This closes the front of the lathe's feed gearbox, holds in its oil and carries two selector shafts. Positions are millimetres left of the right edge, then height from the leadscrew's axis.

The housing's face is 137 wide, from +67.5 to -82. The headstock's underside is just above it, at +68, and the lathe's end plate lies against its left side, at 137. Its oil room opens from 15 to 122, +28 to -56, sealed by a gasket squeezed to 0.8. M6 threads: (8, +36), (129, +36), (8, -55), (129, -55), (68.5, -66).

The 10 mm selector shafts, each with an O-ring, enter from inside at (38.5, -9) and (98.5, -9). Each has three positions, 32° and 22° apart; a sprung 5 mm ball in the knob, 11 below the shaft in mid-position, must click into them.

An M20x1.5 sight glass goes at (68.5, -36). A panel lies flat across the front, 12.8 from the housing, screwed on with M4 at (5, -66) and (132, -66). It has round openings, 32 across for each knob and 30 for the sight glass.

Loads are by hand only. The works casts and machines iron. 1,500 a year.

The panel stands 12.8 mm from the housing and the gasket takes 0.8 mm, so the cover is a plate 12 mm thick. The works casts iron, so it is sand-cast and milled flat on both faces, one for the gasket and one for the panel. Its edges are milled to size too: the headstock is only 0.5 mm above the top one and the end plate lies against the left one, which is closer than a sand casting holds.

Thickness helps in three places. The M6 heads sink 0.5 mm below the front, so the panel lies flat, and 5.5 mm of iron remains under them. The selector shafts get bores 12 mm long in the iron itself, without bushes. And the sight glass screws straight into a thread in the plate.

Each selector bore has a 0.8 mm lead-in on the inner side, where the O-ring enters and would otherwise be cut. Round each bore, three dimples, 3 mm across and 1.5 mm deep, catch the knob's ball at 11 mm radius.

The five cover screws and the panel's two M4 threads all lie outside the oil room's opening. Those threads can go right through without opening a way for oil.

The part in OpenSCAD (millimetres):

```openscad
// Gearbox cover.
// x = 0 is its right edge and x grows to the right, so distances to the left are negative here.
// y = 0 and z = 0 are the leadscrew's axis; the front faces -y and z points up.

$fn = 96;

SHEET = 1.5;
CLEARANCE = 6.6;  // M6
CAP_HEAD = 10;    // M6
DIMPLE = 3;
HEAD_L = 137;
FRONT_Y = -145;
SCREW_Y = -78;
SCREW_Z = 112;
BOX_FACE = FRONT_Y + SHEET - SCREW_Y;
BOX_LID = 12;
BOX_Z = [-82, 67.5];
LID_SCREWS = [[-129, 36], [-8, 36], [-129, -55], [-8, -55], [-HEAD_L / 2, -66]];
HEAD_SEAT = 6.5;
KNOB_Z = -9;
KNOB_DETENT = 11;
REVERSE_X = -98.5;
REVERSE_TURN = 22;
RATIO_X = -38.5;
RATIO_TURN = 32;
SELECTOR_SEATS = [[REVERSE_X, REVERSE_TURN], [RATIO_X, RATIO_TURN]];
SELECTOR_D = 10;
SELECTOR_EDGE = 0.8;
SIGHT_GLASS = [-HEAD_L / 2, -36];
PANEL_SCREWS = [for (x = [5 - HEAD_L, -5]) [x, 46 - SCREW_Z]];

eps = 0.01;

// A place on the front face, given as [x, z], whose own z points to the front.
module on_face(place) {
    translate([place[0], BOX_FACE, place[1]])
        rotate([90, 0, 0])
            children();
}

module hole(d, depth) {
    translate([0, 0, -depth])
        cylinder(d = d, h = depth + eps);
}

module through_hole(d) {
    hole(d, BOX_LID + eps);
}

// Clearance hole below the place where the head bears, and room for the head above.
module screw_hole() {
    through_hole(CLEARANCE);
    hole(CAP_HEAD + 1, HEAD_SEAT);
}

// Bore for a selector shaft, with its lead-in at the back of the lid.
module selector_seat() {
    through_hole(SELECTOR_D);
    translate([0, 0, -BOX_LID - eps])
        cylinder(
            r1 = SELECTOR_D / 2 + SELECTOR_EDGE + eps,
            r2 = SELECTOR_D / 2 - eps,
            h = SELECTOR_EDGE + 2 * eps
        );
}

module knob_dimples(turn) {
    for (k = [-1, 0, 1])
        rotate([0, 0, k * turn])
            translate([0, -KNOB_DETENT, 0])
                hole(DIMPLE, 1.5);
}

difference() {
    translate([-HEAD_L, BOX_FACE, BOX_Z[0]])
        cube([HEAD_L, BOX_LID, BOX_Z[1] - BOX_Z[0]]);

    for (place = LID_SCREWS)
        on_face(place) screw_hole();

    for (seat = SELECTOR_SEATS)
        on_face([seat[0], KNOB_Z]) {
            selector_seat();
            knob_dimples(seat[1]);
        }

    on_face(SIGHT_GLASS) through_hole(20);

    for (place = PANEL_SCREWS)
        on_face(place) through_hole(4);
}
```
